Six hundred times a year, a robot's upper-arm roll gear must be joined to the next cast link by a ring that carries 217 N m at peak and also closes the gear's grease space. From the gear's output face, the gear offers an 84.95 mm rim, twelve M4 threads on a 77 mm circle, a 1 mm O-ring of 66 mm bore let into its face to seal against the ring, and a 3 mm dowel standing out 4 mm at (38.5, 0); a 30 mm shaft reaches 4.9 mm out and needs a 37 x 4 mm lip seal, and a fixed 24 mm cable tube with a 22 mm bore ends at 7.4 mm, or 8 mm when hot. The link has a 118 mm recess, a 5 mm dowel hole at (33, 39), seven M4 screws at 22.5° steps on a 110 mm circle, centred on −x, and four more at x = 51, y = ±7 and ±20, leaning 10° outward; cables bend as they leave the bore.

The link's screws can't reach the gear's circle, so the ring takes one pattern on each side. It is 9 mm thick and turned from 7075, because the gear screws leave only 4.5 mm of metal under their heads, which lie 0.5 mm below the face. Those twelve hold 12 × 4,000 × 0.15 × 0.0385 = 277 N m against 217.

An 85 mm recess, 2 mm deep, centres the ring on the gear. It must be close, since the same piece carries the shaft seal and guides the cable tube. The dowel therefore enters a slot of 3.03 x 4 mm along the radius, which sets the angle and leaves the centring alone.

Outside the recess the metal is 11 mm thick, enough for the link's eleven M4 threads, cut through.

The middle rises to a boss 11.5 mm high with a 22 mm bore, rounded to 3 mm where the cables bend. A step 0.3 mm beyond the hot tube's nose keeps the two from touching.

CAD program (build123d, mm):

```python
"""Elbow output ring."""

import functools
import math
from collections import namedtuple
from types import SimpleNamespace as Sizes
from build123d import *

WAIST_RANGE = 170
CASTING_PLAY = 0.1  # off the diameter of the pilots by which frames and output rings sit in a casting, so that the round dowel beside each goes in too
LEAD = 0.5  # lead-in chamfer
REAM_RUN_OUT = 0.7
PITCH = {2: 0.4, 2.5: 0.45, 3: 0.5, 4: 0.7, 5: 0.8, 6: 1, 8: 1.25, 16: 2}
CLEARANCE = {2: 2.2, 2.5: 2.9, 3: 3.4, 4: 4.5, 5: 5.5, 6: 6.6, 8: 9}
SPOT_FACE = {2.5: 5, 3: 6.5, 4: 8, 5: 10, 6: 11}
DOWEL, DOWEL_LENGTH = 3, 8  # ISO 2338
DOWEL_SLOT = Sizes(play=0.03, long=4, deep=DOWEL_LENGTH / 2 + 0.5, way=8)  # for a reducer's dowel, in the piece that it drives; way: the counterbore over the waist's
AIR_GAP, END_TURNS, WEB, TROUGH = 0.4, 3.5, 5, 3  # the stator's front end turns lie in a trough of the frame's web
BEARING_LIP = Sizes(thick=1, wide=1.2)  # behind the rear bearing; with a retaining ring before it, that bearing takes the shaft's forward thrust
CHAMBER, CAP_FLOOR, SKIRT = 8, 3, 2  # the encoder's room, the cap behind it, the wall round the brake
LIP_WIDTH = 4
LIP_LEAD = 30
TUBE = Sizes(wall=1, brim=7, thick=2, mouths=(2.5, 0.6), screw=2.5)  # the cable tube's flange, and the radii of its rear and front mouth
MOUTH = Sizes(r=3, high=3.5, wall=4, gap=0.3)  # the bell mouth in which the driven piece carries the tube's bore on; the harness bends over it, and turns with it
SHAFT_STEP, BRAKE_HUB = 1, 6.5  # behind the bearings the shaft steps down, so that a fitting sleeve covers keyway and groove on their way through the seal
RETAINER = Sizes(thick=0.8, wall=2, groove=0.9, deep=0.6)
SPACER = Sizes(room=1.2, end_play=0.04, wide=1.6, play=0.3, sheet=1.5)
RING_SCREWS = 12
PLUGS = {"Mini-Fit 2x2": (9.6, 9.6, 9), "Micro-Fit 2x2": (6.9, 6.9, 6), "JST PH 2": (5.8, 4.5, 4.5)}  # wide, thick, deep


def module(**sizes):
    """One size of joint module, with the stations along its axis worked out. motor: the size whose frame, motor, brake and encoder it takes."""
    m = Sizes(**sizes)
    m.output = m.flange + m.reducer
    m.cam_seat = m.output - 2 - m.cam
    m.web = m.flange - WEB
    m.located = m.web + BEARING_LIP.thick
    m.iron = m.web + TROUGH - 1 - END_TURNS
    m.trough = (m.rotor + 2 * AIR_GAP + 1, m.stator - 2)
    m.step = m.iron - m.stack - END_TURNS - 1
    m.clip = m.step - BRAKE_HUB - RETAINER.thick
    m.core = m.step - m.brake
    m.rear = m.core - CHAMBER - CAP_FLOOR
    m.brake_d = m.body - 2 * SKIRT
    m.spigot = m.circle - 2 * m.screw - 6
    m.neck = m.shaft - SHAFT_STEP
    m.code_hub = m.shaft + 5
    m.tip = round(2.7 + m.ramp / math.tan(math.radians(LIP_LEAD)), 1)  # of the shaft, beyond the output
    m.tube = m.bore - 1
    m.tube_screws = [(0, way * (m.tube + TUBE.brim + 1.5) / 2) for way in (-1, 1)]  # beside the harness's way
    m.way = m.tube - 2 * TUBE.wall  # clear, for the harness
    m.hot_nose = m.floor + 1  # of the cable tube, beyond the output; it is drawn cold
    m.nose = m.hot_nose - m.growth
    m.mouth = m.hot_nose + MOUTH.high
    m.retainers = (m.located + m.bearing[2], m.hub - m.bearing[2] - SPACER.room - RETAINER.thick)
    m.grooves = (m.retainers[0] + RETAINER.thick - RETAINER.groove, m.retainers[1])
    m.cam_circle = m.shaft + 7
    m.cap_circle = (m.stator + m.brake_d) / 2
    m.socket_r = m.stator / 2 - 2
    m.lining = m.socket_r - PLUGS[m.plug][1] / 2 - 2
    m.board_r = m.shaft / 2 + 4
    m.orings = {"frame": m.spigot + 2, "output": m.flex + 3}
    return m


WRIST = dict(motor="Wrist", size=20, outside=90, circle=84, out_d=70, out_circle=62, screw=3, flange=5, ring=14, reducer=29, flex=51, cam=7,
             shaft=25, bore=20, ramp=1.25, hub=16, bearing=("6705", 32, 4), growth=0.5, seal=4, lip=32, dust=37, body=76, stator=60, rotor=36,
             stack=13, brake=12, floor=7, collar=4, cam_screw=2.5, mount_length=25, watts=240, amps=1.8, wire="AWG24", plug="Micro-Fit 2x2", holds=1.2)
MODULES = {
    "Waist": module(motor="Waist", size=40, outside=170, circle=158, out_d=135, out_circle=122, screw=6, flange=10, ring=23, reducer=51, flex=102, cam=13,
                    shaft=50, bore=44, ramp=1.75, hub=40, bearing=("6810", 65, 7), growth=0.8, seal=7, lip=58, dust=63, body=144, stator=122, rotor=72,
                    stack=21, brake=19, floor=14, collar=4, cam_screw=3, mount_length=45, watts=1400, amps=5.8, wire="AWG18", plug="Mini-Fit 2x2", holds=5),
    "Shoulder": module(motor="Shoulder", size=32, outside=142, circle=132, out_d=110, out_circle=100, screw=5, flange=8, ring=18, reducer=42, flex=82, cam=11,
                       shaft=40, bore=34, ramp=1.5, hub=31, bearing=("6808", 52, 7), growth=0.7, seal=7, lip=47, dust=52, body=120, stator=100, rotor=58,
                       stack=18, brake=17, floor=9, collar=4, cam_screw=3, mount_length=35, watts=900, amps=4.8, wire="AWG18", plug="Mini-Fit 2x2", holds=4),
    "Elbow": module(motor="Elbow", size=25, outside=110, circle=102, out_d=85, out_circle=77, screw=4, flange=6, ring=16, reducer=34, flex=63, cam=8,
                    shaft=30, bore=25, ramp=1.25, hub=25, bearing=("6806", 42, 7), growth=0.6, seal=6, lip=37, dust=42, body=92, stator=76, rotor=44,
                    stack=16, brake=14, floor=7, collar=4, cam_screw=3, mount_length=30, watts=480, amps=2.9, wire="AWG22", plug="Mini-Fit 2x2", holds=2),
    "Wrist": module(**WRIST),
    "Flange": module(**WRIST | dict(out_circle=61.4, ring=9, reducer=23, cam=6, collar=3, floor=8.5, mount_length=20)),  # the short unit of that size
}
RING_RIM = 2
RINGS = {"Waist": Sizes(d=208, play=0.15, thick=16, rim=20, dowel=(0, 86)),
         "Shoulder": Sizes(d=142, play=CASTING_PLAY, thick=10, rim=RING_RIM, dowel=(40, 48), circle=130, outer=(39, 51, 63, 75), head="Bolt", row=61.5, lengths=(25, 25)),
         "Elbow": Sizes(d=118, play=CASTING_PLAY, thick=9, rim=RING_RIM, dowel=(33, 39), circle=110, outer=(0, 22.5, 45, 67.5), head="Screw", row=51, lengths=(14, 20)),
         "Wrist": Sizes(d=100, play=CASTING_PLAY, thick=8, rim=RING_RIM, dowel=(27, 32), circle=93, outer=(0, 20, 40, 60, 80), head="Screw", row=42, lengths=(14, 20))}
RING_ROW, RING_LEAN = (-20, -7, 7, 20), 10
RING_DOWEL = Sizes(d=5, length=10, out=4)  # ISO 2338; it clocks the link
TORSO_SCREW, TORSO_SCREW_LENGTH, TORSO_SCREWS = 8, 30, [(x, way * y) for x, y in ((-92, 12), (-88, 34), (68, 48), (70, 32)) for way in (-1, 1)]
STOP = Sizes(angle=WAIST_RANGE + 1.5, at=-104, inner=72, outer=99, deep=27, pocket=49, corner=5.5, slot_inner=86, slot=20,
             slider=12.5, play=0.2, finger_inner=87, finger=19, root=1, buffer_inner=81, preload=0.1)


def polar(r, angle):
    return r * math.cos(math.radians(angle)), r * math.sin(math.radians(angle))


def circle_of(d, count, first=None):
    """Evenly spaced places on a circle; left to itself the pattern straddles +X, where the dowel stands."""
    return [polar(d / 2, (180 / count if first is None else first) + 360 * i / count) for i in range(count)]


def chamfered(corners):
    """An outline in which each corner that has a third number is chamfered by it."""
    points = []
    for before, corner, after in zip(corners[-1:] + corners[:-1], corners, corners[1:] + corners[:1]):
        if len(corner) == 2:
            points.append(corner)
            continue
        for toward in (before, after):
            share = corner[2] / math.dist(corner[:2], toward[:2])
            points.append((corner[0] + (toward[0] - corner[0]) * share, corner[1] + (toward[1] - corner[1]) * share))
    return points


def section(corners, plane=Plane.XZ):
    """A closed outline of straight edges: (radius, z) for a piece that is turned about Z."""
    with BuildSketch(plane) as outline:
        with BuildLine():
            Polyline(*chamfered(corners), close=True)
        make_face()
    return outline.sketch


def sector(inner, outer, start, end):
    """The piece of a ring between two angles."""
    with BuildSketch() as outline:
        with BuildLine():
            arcs = [CenterArc((0, 0), r, start, end - start) for r in (inner, outer)]
            for share in (0, 1):
                Line(arcs[0] @ share, arcs[1] @ share)
        make_face()
    return outline.sketch


Cut = namedtuple("Cut", "kind plane d depth at", defaults=[((0, 0),)])


def tap_drill(cut):
    """Diameter and depth of the hole under a thread."""
    return cut.d - PITCH[cut.d], cut.depth + 2 * PITCH[cut.d]


def slot_outline(cut):
    with BuildSketch() as outline:
        SlotOverall(DOWEL_SLOT.long, cut.d)
    return outline.sketch


def machine(cuts):
    """Takes the features out of the piece that is being built."""
    tools = []
    for cut in cuts:
        r = cut.d / 2
        wall = [(r, 0), (r, -cut.depth), (0, -cut.depth)]
        if cut.kind == "seat":
            wall[:1] = [(r + LEAD, 0), (r, -LEAD)]
        if cut.kind == "tap":
            core, deep = tap_drill(cut)
            wall[2:] = [(core / 2, -cut.depth), (core / 2, -deep), (0, -deep)]
        if cut.kind == "ream":
            wall[2:] = [(r - 0.1, -cut.depth), (r - 0.1, -cut.depth - REAM_RUN_OUT), (0, -cut.depth - REAM_RUN_OUT)]
        with BuildPart() as tool:
            if cut.kind == "slot":
                extrude(slot_outline(cut), -cut.depth)
            else:
                revolve(section([(0, 0), *wall]))
        tools += [cut.plane.location * Pos(u, v) * tool.part for u, v in cut.at]
    add(tools, mode=Mode.SUBTRACT)


def facing_back(plane, height):
    """The plane at that height, looking the other way."""
    return Plane(plane.offset(height).origin, plane.x_dir, -plane.z_dir)


def dowel_slot(m, face, depth=DOWEL_SLOT.deep):
    """It lies along the radius, so that the pilot alone centres a piece on an output, and the dowel only clocks it."""
    return Cut("slot", face, DOWEL + DOWEL_SLOT.play, depth, [(m.out_circle / 2, 0)])


def output_holes(m, back, thick):
    """The dowel's slot and the screw ring in a piece that an output drives; back: its face on the output."""
    return [dowel_slot(m, back), Cut("drill", facing_back(back, -thick), CLEARANCE[m.screw], thick, circle_of(m.out_circle, RING_SCREWS))]


def outer_screws(ring):
    return [polar(ring.circle / 2, angle) for angle in sorted({180 + way * aside for aside in ring.outer for way in (-1, 1)})]


def inner_screws(ring, face):
    """The plane square to the leaning screws where they enter the ring's face, and their places on it."""
    return Plane(face.location * Pos(ring.row, 0) * Rot(0, RING_LEAN, 0)), [(0, y) for y in RING_ROW]


def seal_bore(m):
    """From the guide of the cable tube, round the shaft's tip and through the seat of the shaft seal, to the face on the output."""
    return [(m.tube / 2 + 0.2, m.tip + 0.5), (m.shaft / 2 + 0.5, m.tip + 0.5), (m.shaft / 2 + 0.5, LIP_WIDTH + 0.5), (m.lip / 2, LIP_WIDTH + 0.5), (m.lip / 2, 0, LEAD)]


def sunk_screws(m, thick):
    """The holes of a plate on an output, with the screws' heads below its face."""
    return [*output_holes(m, facing_back(Plane.XY, 0), thick),
            Cut("spot", Plane.XY.offset(thick), SPOT_FACE[m.screw], thick - sunk_grip(m, thick), circle_of(m.out_circle, RING_SCREWS))]


def sunk_grip(m, thick):
    return thick - m.screw - 0.5


def output_ring_section(size):
    m, ring = MODULES[size], RINGS[size]
    r, boss, step = (ring.d - ring.play) / 2, m.tube / 2 + MOUTH.wall, m.hot_nose + MOUTH.gap
    return [*seal_bore(m), (m.out_d / 2, 0), (m.out_d / 2, -ring.rim, LEAD), (r, -ring.rim, LEAD), (r, ring.thick, LEAD),
            (boss, ring.thick), (boss, m.mouth, LEAD), (m.way / 2, m.mouth), (m.way / 2, step), (m.tube / 2 + 0.2, step)]


def output_ring_cuts(size):
    m, ring = MODULES[size], RINGS[size]
    face, through = Plane.XY.offset(ring.thick), ring.thick + RING_RIM + 2.5
    cuts = [*sunk_screws(m, ring.thick), Cut("ream", face, RING_DOWEL.d, RING_DOWEL.length - RING_DOWEL.out, [ring.dowel])]
    if size == "Waist":  # no small cutter reaches past its deep rim, so its dowel's slot is cut through from the front
        slot = dowel_slot(m, Plane.XY.offset(DOWEL_SLOT.deep), DOWEL_SLOT.deep + LEAD)
        return [*cuts[1:], slot, Cut("spot", face, DOWEL_SLOT.way, ring.thick - DOWEL_SLOT.deep, slot.at),
                Cut("tap", face, TORSO_SCREW, TORSO_SCREW_LENGTH - m.floor + 3, TORSO_SCREWS)]
    entry, row = inner_screws(ring, face)
    return cuts + [Cut("tap", face, m.screw, through, outer_screws(ring)), Cut("tap", entry.offset(1), m.screw, through + 1, row)]


STOP_FLOOR = Pos(0, 0, RINGS["Waist"].thick - STOP.deep) * Rot(0, 0, STOP.at)  # in the waist's output ring


def stop_pocket(inner, half):
    with BuildSketch() as outline:
        add(sector(inner, STOP.outer, -half, half))
        fillet(outline.vertices(), STOP.corner)
    return outline.sketch


@functools.cache
def make_output_ring(size):
    with BuildPart() as ring:
        revolve(section(output_ring_section(size)))
        fillet(ring.faces().sort_by(Axis.Z)[-1].inner_wires()[0].edges(), MOUTH.r)
        if size == "Waist":
            extrude(STOP_FLOOR * stop_pocket(STOP.inner, STOP.pocket), STOP.deep, (0, 0, 1), mode=Mode.SUBTRACT)
            extrude(STOP_FLOOR * stop_pocket(STOP.slot_inner, STOP.slot), STOP.finger, (0, 0, -1), mode=Mode.SUBTRACT)
        machine(output_ring_cuts(size))
    return ring.part


result = make_output_ring('Elbow')
```
